We need the passive half of a robot's lower arm. The other half carries the drive torque. This one steadies the elbow and carries the lines from shoulder to elbow.

Datum: the shoulder axis and the flat face of the shoulder's hollow journal piece, at the foot of its journal, which stands out 16 mm from it. Two parallel journals of 50 mm stand 260 mm apart. Each carries a 6810 bearing (50 x 65 x 7) whose near side is 4 mm off the datum face; the inner rings slide on the journals. Stay at least 1 mm off that face.

Three lines (9, 8 and 4 mm) run along the outside, 14 mm in front of the line between the axes. Two saddles hold them, 56 and 175 mm up, each with two M4 30 mm apart. A moulded cover closes over them, its rim 14 mm off the datum face, with six M4 at (±39, 264), (41, 125), (-11.5, 125) and (±32, -29), forward and up. An earth wire takes one M4 at (26, 92).

Both arms swing together. A length difference of 0.1 mm puts some 70 N on each bearing. Indoors; 1,000 a year.

The loads are small, so stiffness isn't the problem. What matters is that the two bearing seats are truly 260 mm apart. I make the arm a flat sand casting in A356, 12 mm thick, and machine seats, cover face and threads from one side in one set-up.

The seats are 10 mm deep and end at a 2 mm lip, which places each bearing 4 mm off the datum. They are bored 0.012 mm under the ring's 65 mm: the outer ring is pressed in here because the inner one slides.

The hubs have radii of 49 and 45 mm, which leaves 16.5 and 12.5 mm of metal round the seats. Between them the rear edge is hollowed to a waist of about 65 mm, while the front edge runs straight. So the metal lies where the lines run. All M4 threads are blind, 7 mm deep. The back lies 2 mm off the journal piece.

The part in build123d (millimetres):

```python
"""Cable arm. The origin is on the shoulder axis: x points outward along it, y to the rear, z up to the elbow. The brief's datum face lies at x = 84."""

import math
from typing import Callable, NamedTuple
from build123d import *

EAST, WEST, REAR, FRONT, UP, DOWN = (1, 0, 0), (-1, 0, 0), (0, 1, 0), (0, -1, 0), (0, 0, 1), (0, 0, -1)


def facing(out, x=0, y=0, z=0):
    """A place whose z points along out. Looking east its x and y are the link's y and z; looking to the front, x and z."""
    across = {EAST: REAR, WEST: REAR, REAR: WEST, FRONT: EAST, UP: EAST, DOWN: EAST}[out]
    return Plane((x, y, z), across, out).location


def up(z):
    return Pos(0, 0, z)


def spots(place, points):
    return [place * Pos(p[0], p[1]) for p in points]


def pairs(*points):
    return [(way * u, v) for u, v in points for way in (1, -1)]


class Holes(NamedTuple):
    """Like holes. kind: drill, blind, tap, tap through, ream, seat (flat floor), bore (a fit, with a lead-in) or slot (it runs along x). Each place is a mouth, z out of the metal."""
    kind: str
    d: float
    depth: float
    places: list
    run: float = 0


class Cover(NamedTuple):
    """A moulded cover, its rim on z = 0. dome(inset) is its body; each notch (x, y, heading) takes a screw."""
    dome: Callable
    wall: float
    screw: int
    notches: list


LOWER_ARM = 260
DRAFT = 1.5
COVER_DRAFT = 2.5
LEAD_IN = 0.5
PRESS = 0.012
PITCH = {3: 0.5, 4: 0.7, 5: 0.8, 6: 1, 8: 1.25, 10: 1.5, 20: 1.5}
B6810 = (50, 65, 7)
LINK_INNER, LINK_OUTER, LINK_BEARING, LINK_COVER = 86, 98, 88, 26
LINK_HUBS, LINK_MIDDLE, LINK_SADDLES, LINK_EARTH = (49, 45), -14, (56, 175), (-26, 92)
ELBOW_COVER = 38
ELBOW_HOOD = ((58, -12, 102), (55, 13, 99))  # the cover at its rim and its end: half width, bottom, top
FORK_NOSE = -265
FORK_R = 42
BELT_COVER = 26
CHEEK_COVER = 15
WRIST_COVER = 34
WRIST_HOOD = ((31.5, -31.5, 32), (29.5, -26, 26))
SADDLE_HOLES = pairs((15, 0))


def rounded(*corners):
    """A polygon. A third number rounds that corner, or chamfers it if negative."""
    with BuildSketch() as sketch:
        Polygon(*[corner[:2] for corner in corners], align=None)
        for u, v, *size in corners:
            if size:
                (fillet if size[0] > 0 else chamfer)(sketch.vertices().sort_by_distance((u, v, 0))[0], abs(size[0]))
    return sketch.sketch


def wrapped(*circles, inset=0):
    """The outline that a band takes counter-clockwise round circles (x, y, r); a negative radius is a hollow."""
    circles, tangents = [(u, v, r - inset) for u, v, r in circles], []
    for (u, v, r), (p, q, s) in zip(circles, circles[1:] + circles[:1]):
        way = math.atan2(q - v, p - u) - math.acos((r - s) / math.hypot(p - u, q - v))
        tangents.append(((u + r * math.cos(way), v + r * math.sin(way)), (p + s * math.cos(way), q + s * math.sin(way))))
    with BuildSketch() as sketch:
        with BuildLine():
            for (start, end), (after, _) in zip(tangents, tangents[1:] + tangents[:1]):
                TangentArc(end, after, tangent=Line(start, end) % 1)
        make_face()
    return sketch.sketch


def oblong(x0, y0, x1, y1, r):
    return rounded((x0, y0, r), (x1, y0, r), (x1, y1, r), (x0, y1, r))


def upright(size, r, inset=0):
    """An oblong from its half width, bottom and top."""
    half, bottom, top = size
    return oblong(inset - half, bottom + inset, half - inset, top - inset, r - inset)


def slab(outline, place, *reaches, edge=0, draft=DRAFT):
    """An outline drawn out from its place with draft, to one side or both, its far edges rounded."""
    with BuildPart() as body:
        for reach in reaches:
            way, face = Plane(place).z_dir * math.copysign(1, reach), (place * outline).face()
            extrude(face if face.normal_at().dot(way) > 0 else -face, abs(reach), dir=way, taper=draft)
            if edge:
                fillet(body.faces().sort_by(Axis((0, 0, 0), way))[-1].edges(), edge)
    return body.part


def turned(place, *corners):
    """A section (r, z) turned about the z of its place."""
    with BuildPart() as body:
        revolve(place * (Plane.XZ * rounded(*corners)), Axis(place))
    return body.part


def tap_drill(d):
    return round(d - PITCH[d], 1)


def hole_section(kind, d, depth):
    r = d / 2
    if kind == "tap":
        core, drilled = tap_drill(d) / 2, depth + 3 * PITCH[d]
        return [(0, 0), (r, 0), (r, -depth), (core, -depth), (core, -drilled), (0, -drilled - core * math.tan(math.radians(31)))]
    if kind == "blind":
        return [(0, 0), (r, 0), (r, -depth), (0, -depth - r * math.tan(math.radians(31)))]
    if kind == "bore":
        return [(0, 0), (r + LEAD_IN, 0), (r, -LEAD_IN), (r, -depth), (0, -depth)]
    over = 4 if kind == "seat" else 0
    return [(0, over), (r, over), (r, -depth), (0, -depth)]


def sink(holes):
    """Cuts a table of holes into the part that is being built."""
    cutters = []
    for kind, d, depth, places, run in holes.values():
        cutter = slab(wrapped((0, 0, d / 2), (run, 0, d / 2)), Location(), -depth, draft=0) if run else turned(Location(), *hole_section(kind, d, depth))
        cutters += [place * cutter for place in places]
    add(cutters, mode=Mode.SUBTRACT)


def link_outline(inset=0):
    return wrapped((0, 0, LINK_HUBS[0]), (48, 75, -30), (57, 190, -40), (0, LOWER_ARM, LINK_HUBS[1]), inset=inset)


def cheek_outline(inset=0):
    return wrapped((FORK_NOSE, 0, FORK_R - 1), (-86, -27, 12), (-86, 27, 12), inset=inset)


def hood(low, high, height, radius, edge, inset):
    """A body that tapers from one oblong (half width, bottom, top) to another."""
    with BuildPart() as body:
        sections = []
        for share in (0, 1 - inset / height):
            sections.append(up(height * share) * upright([a + (b - a) * share for a, b in zip(low, high)], radius, inset))
        loft(sections, ruled=True)
        fillet(body.faces().sort_by(Axis.Z)[-1].edges(), edge - inset)
    return body.part


COVERS = {
    "arm": Cover(lambda inset: slab(link_outline(inset), Location(), LINK_COVER - inset, edge=12 - inset, draft=COVER_DRAFT), 2.5, 4,
                 [(-39, LOWER_ARM + 4, 175), (39, LOWER_ARM + 4, 5), (-41, 125, 180), (11.5, 125, 0), (-32, -29, 222), (32, -29, -42)]),
    "elbow": Cover(lambda inset: hood(*ELBOW_HOOD, ELBOW_COVER, 14, 9, inset), 2.5, 4,
                   [(49, 93, 45), (-49, 93, 135), (49, -2, -45), (-49, -2, 225)]),
    "belt": Cover(lambda inset: slab(cheek_outline(inset), Location(), BELT_COVER - inset, edge=9 - inset, draft=COVER_DRAFT), 2, 3,
                  [(-300.5, 0, 180), (-188, 34, 90), (-188, -34, -90), (-79, 0, 0)]),
    "cheek": Cover(lambda inset: slab(cheek_outline(inset), Location(), CHEEK_COVER - inset, edge=7 - inset, draft=COVER_DRAFT), 2, 3,
                   [(-300.5, 0, 180), (-188, 34, 90), (-188, -34, -90), (-79, 0, 0)]),
    "wrist": Cover(lambda inset: hood(*WRIST_HOOD, WRIST_COVER, 6, 5, inset), 2, 3,
                   [(20, -26.5, -90), (-20, -26.5, -90), (26.5, 23, 0), (-26.5, 23, 180)]),
}
LINK_FACE = facing(EAST, LINK_OUTER)
CABLE_ARM_HOLES = {
    "bearing seats": Holes("bore", B6810[1] - PRESS, LINK_OUTER - LINK_BEARING, spots(LINK_FACE, [(0, 0), (0, LOWER_ARM)])),
    "cover threads": Holes("tap", 4, 7, spots(LINK_FACE, COVERS["arm"].notches)),
    "saddle threads": Holes("tap", 4, 7, [p for z in LINK_SADDLES for p in spots(LINK_FACE * Pos(LINK_MIDDLE, z), SADDLE_HOLES)]),
    "earth thread": Holes("tap", 4, 7, spots(LINK_FACE, [LINK_EARTH])),
}


def cable_arm_casting(stock=0):
    face, thick = LINK_FACE * up(stock), LINK_OUTER - LINK_INNER + stock
    with BuildPart() as arm:
        add(slab(link_outline(), face, -thick, edge=2))
        for z in (0, LOWER_ARM):
            add(turned(facing(EAST, 0, 0, z), (0, LINK_INNER - 1), (30.5, LINK_INNER - 1), (30, LINK_OUTER + 4), (0, LINK_OUTER + 4)), mode=Mode.SUBTRACT)
    return arm.part


skin = cable_arm_casting()
cuts = []
holes = CABLE_ARM_HOLES

with BuildPart() as piece:
    add(skin)
    for cut in cuts:
        add(cut, mode=Mode.SUBTRACT)
    sink(holes)

result = piece.part
```
